Design the top of a rack-mounted mains switch box.

- It closes the box over 230 V parts and comes off with a screwdriver only.
- Datum: middle of the box's front edge, x right, y back. The box is 431.8 wide and 236.2 deep.
- It rests on inward rims, 11 mm wide at the sides (16 at the front left corner), the rear and the middle 200 of the front, and 4.3 along the rest of the front, whose top is 86.9 mm above the underside. The rack allows 88.9.
- M3 nuts sit in the rims at (-204.9, 9.7), (-26, 5.2), (210.7, 14), (±210.7, 118.1), (±203.2, 230.2) and (26, 230.2).
- If it conducts, it must be earthed through its fixings.
- A label of 242 x 52 mm is stuck on by hand, centred at (0, 118.1), and must land square.
- Indoor air, -5 to 45 °C.
- 4,000 a year.

Only 2 mm is left between the rims and the rack's limit. A sheet of 1.2 mm with pan heads of 2.4 would stand 3.6 mm high, so the screws must sink in. I use a flat sheet of 1.2 mm DC01 steel, cut by laser, with eight 90 degree countersinks 6 mm across. They take a low M3 head whole.

The sheet has no folds, because the rims already stiffen its edges. It measures 429.8 x 234.2 mm, 1 mm inside the box all round, so that it doesn't stick out over a wall if it lies slightly off. It weighs about 0.95 kg.

Black powder coat protects it. The countersinks are masked, and bare steel under each head makes the earth path.

Two angles with 6.5 mm legs are stamped 0.2 mm deep at opposite corners of the label's field. Two corners are enough to set its place and its angle.

The part in CadQuery (millimetres):

```python
"""Cover."""

import math
import cadquery as cq

WIDTH = 431.8
DEPTH = 236.2
SHEET = 1.2
SIDE = WIDTH / 2
FLANGE, MITRE = 11, 0.2  # width of the flanges and the gap where they meet
LIP = 4.3
SIDE_FOLD = LIP + MITRE  # where the sides' bends begin
COVER_INSET = 1
SCREW_IN, REAR_IN, CORNER_IN = 5.2, 6, 12.7  # case screws from the wall, the rear face and the corner
FRONT_SCREWS = [(FLANGE - SIDE, SIDE_FOLD + SCREW_IN), (-26, SCREW_IN)]  # the corner screw stands 4.5 further back, on the tab
SIDE_SCREWS = [(SIDE - SCREW_IN, 14), (SIDE - SCREW_IN, DEPTH / 2), (SCREW_IN - SIDE, DEPTH / 2)]
REAR_SCREWS = [(x, DEPTH - REAR_IN) for x in (CORNER_IN - SIDE, 26, SIDE - CORNER_IN)]
COVER_SCREWS = FRONT_SCREWS + SIDE_SCREWS + REAR_SCREWS
LABEL_FIELD, LABEL_MARK = (242, 52), 6.5  # between the corner marks on the cover
MARK_WIDTH, MARK_DEPTH = 0.7, 0.2
SINK = 6
SINK_HOLE = 4.3


def corner_mark(x, y, along_x, along_y):
    """A stamped angle that shows where a label goes."""
    u, v = math.copysign(MARK_WIDTH, along_x), math.copysign(MARK_WIDTH, along_y)
    return [(x, y), (x + along_x, y), (x + along_x, y + v), (x + u, y + v), (x + u, y + along_y), (x, y + along_y)]


cover = (
    cq.Workplane("XY")
    .center(0, DEPTH / 2)
    .rect(WIDTH - 2 * COVER_INSET, DEPTH - 2 * COVER_INSET)
    .extrude(SHEET)
    .edges("|Z")
    .fillet(0.6)
    .faces(">Z")
    .workplane(origin=(0, 0, SHEET))
    .pushPoints(COVER_SCREWS)
    .cskHole(SINK_HOLE, SINK, 90)
)
for way in (-1, 1):
    mark = corner_mark(way * LABEL_FIELD[0] / 2, (DEPTH - way * LABEL_FIELD[1]) / 2, -LABEL_MARK * way, LABEL_MARK * way)
    cover = cover.faces(">Z").workplane(origin=(0, 0, SHEET)).polyline(mark).close().cutBlind(-MARK_DEPTH)

result = cover
```
